A drone's battery slides in from the front over a glass-epoxy plate and needs a bed there. The pack is 43 wide, 135 long and 25 high, weighs 300 g, and is centred within 2 mm. From the plate's centre, with y along the pack:

- strap slots run along y at x = ±22.5, 2.4 wide;
- a cable tie crosses the plate at y = -63, 3.6 wide, and stands 1.1 above it;
- the arms pass 30.5 above the plate.

All sizes are in mm. The pack's soft pouch cells must not rest on the tie or on bare board edges, and the strap presses it down in flight. The pack is changed after every flight. Ten aircraft a year.

Pouch cells want a soft, even bed, so this is foam with adhesive on the plate's side, cut by laser.

The tie sets the thickness. A pad of 1.5 mm would carry the pack 0.4 mm over it, but only until the strap is drawn tight: soft foam squeezed by 27% has lost the 0.4 mm, and the cells then rest on the tie. So the pad is 3 mm thick: even squeezed to half, it keeps the pack 0.4 mm over the tie, and it leaves 27.5 mm below the arms for a 25 mm pack, enough to slide it in. At this height the pack would meet the 6 mm foam stop behind it with only its rounded lower edge, so the stop's designer is asked to make it 8 mm high. The strap slots set the width: their inner edges are at 21.3 mm, so a pad 42 mm wide stops 0.3 mm short and never catches the strap.

It is 112 mm long and ends at y = ±56, about 5 mm before the tie. The pack overhangs each end by roughly a tenth of its length, which its own stiffness bears. Corners of 2 mm radius keep the sliding pack from lifting them.

The part in CadQuery (millimetres):

```python
"""Battery pad."""

import cadquery as cq

BATTERY_PAD_T = 3  # squeezed to half, it still keeps the pack off the cable tie
BATTERY_PAD = (42, 112, BATTERY_PAD_T)
PAD_CORNER = 2


def foam_pad(width, length, thickness):
    return (
        cq.Workplane("XY")
        .rect(width, length)
        .extrude(thickness)
        .edges("|Z")
        .fillet(PAD_CORNER)
    )


result = foam_pad(*BATTERY_PAD)
```
